A small motion sensor hangs under the camera plate of a handheld gimbal. Its readings steer all three motors, so the board must sit firmly and be guarded from knocks and fingers.

The board is 24 x 32 x 1.6 mm and is held 2 mm off the plate by spacers. Taking its centre as datum, it has two 3.2 mm holes at (±7.5, 11.5). The plate above has M3 threads in line with them, 5 mm deep, and the screws are M3 x 16 with 5.7 mm heads. Over the board this plate is only an arm 7 mm wide, from 8 to 15 mm off the board's centre on the holes' side; it leaves the rest of the board's back open. A four-pin socket, 12.8 mm wide and 6.2 mm high, sits at the middle of the opposite short edge and stands 2.5 mm beyond it. Its plug goes in after the cover is on.

A camera knob turns nearby, so stay within 20 mm of the board's centre line on either side. Dry use. 600 a year.

The plate's arm hides 7 mm of the board's 32 mm length, which alone would leave 25 mm of its back open to fingers and knocks when the camera is off. So a 0.5 mm FR4 sheet, 29 x 37 mm with two 3.4 mm holes in line with the board's, lies between the plate and the spacers. Pushed down, it comes to rest on the cover's rim after 0.5 mm; the board lies 2 mm below it. Board and cover hang 0.5 mm lower for it.

Two screws have to hold both cover and board. So two 6.8 mm pillars inside the cover stand on the board round its holes and press it against the spacers. The rim stays 0.5 mm off the sheet, which leaves the clamping to the pillars.

The screws' length fixes the height under their heads, counted from the sheet's underside: 16 mm less 0.5 mm of sheet and 4.5 mm of thread is 11 mm. That much thread is enough for M3 in aluminium. The cover's top is at 12.2 mm, so the heads are sunk 1.2 mm. The ceiling at 10.2 mm clears the socket by 0.4 mm.

Walls are 2 mm, with 0.5 mm of play round the board, which makes the cover 29 x 37 mm outside. A notch 13.8 mm wide in the end wall lets the socket's mouth come flush with the outside.

I print it in PA12 powder. It needs no tool, and the straight walls and pillars need no draft. The material is tough enough for knocks.

The model, in FreeCAD:

```python
"""Sensor cover, drawn upside down: z = 0 is the underside of the 0.5 mm sheet below the camera plate, and z runs down from it. The board's centre is at x = y = 0."""

import FreeCAD as App
import Part
from FreeCAD import Vector

M3_CLEAR = 3.4
SPACER_H = 2
BOX_LIFT = 0.5  # the rim stands clear, so that the bosses clamp the board
BOARD_T = 1.6
BOARD_R = 2
PIN_PITCH = 2.54
SOCKET_WALL = 1.3
SENSOR_W = 24
SENSOR_L = 32
SENSOR_HOLES = [(-7.5, 11.5), (7.5, 11.5)]
SENSOR_ROOM, SENSOR_WALL, SENSOR_PLAY, SENSOR_SINK = 6.6, 2, 0.5, 1.2


def socket_width(pins):
    return pins * PIN_PITCH + 2 * SOCKET_WALL


def rounded_box(w, l, r, z0, z1):
    box = Part.makeBox(w, l, z1 - z0, Vector(-w / 2, -l / 2, z0))
    upright = [e for e in box.Edges if abs(e.CenterOfMass.z - (z0 + z1) / 2) < 0.01]
    return box.makeFillet(r, upright)


SENSOR_TOP = SPACER_H + BOARD_T + SENSOR_ROOM + SENSOR_WALL

width, length = SENSOR_W + 2 * SENSOR_PLAY, SENSOR_L + 2 * SENSOR_PLAY
board_top = SPACER_H + BOARD_T

part = rounded_box(width + 2 * SENSOR_WALL, length + 2 * SENSOR_WALL, BOARD_R + SENSOR_WALL, BOX_LIFT, SENSOR_TOP)
part = part.makeFillet(1, [e for e in part.Edges if e.CenterOfMass.z > SENSOR_TOP - 0.01])

room = rounded_box(width, length, BOARD_R, 0, SENSOR_TOP - SENSOR_WALL)
socket_w = socket_width(4) + 1
socket = Part.makeBox(socket_w, 6, SENSOR_TOP - SENSOR_WALL, Vector(-socket_w / 2, -length / 2 - 3, 0))
part = part.cut(room.fuse(socket).removeSplitter())

bosses = [Part.makeCylinder(3.4, SENSOR_ROOM, Vector(x, y, board_top)) for x, y in SENSOR_HOLES]
part = part.multiFuse(bosses).removeSplitter()

for x, y in SENSOR_HOLES:
    part = part.cut(Part.makeCylinder(M3_CLEAR / 2, SENSOR_TOP + 1, Vector(x, y, 0)))
    part = part.cut(Part.makeCylinder(3.1, SENSOR_SINK + 1, Vector(x, y, SENSOR_TOP - SENSOR_SINK)))

result = part.removeSplitter()
Part.show(result)
```
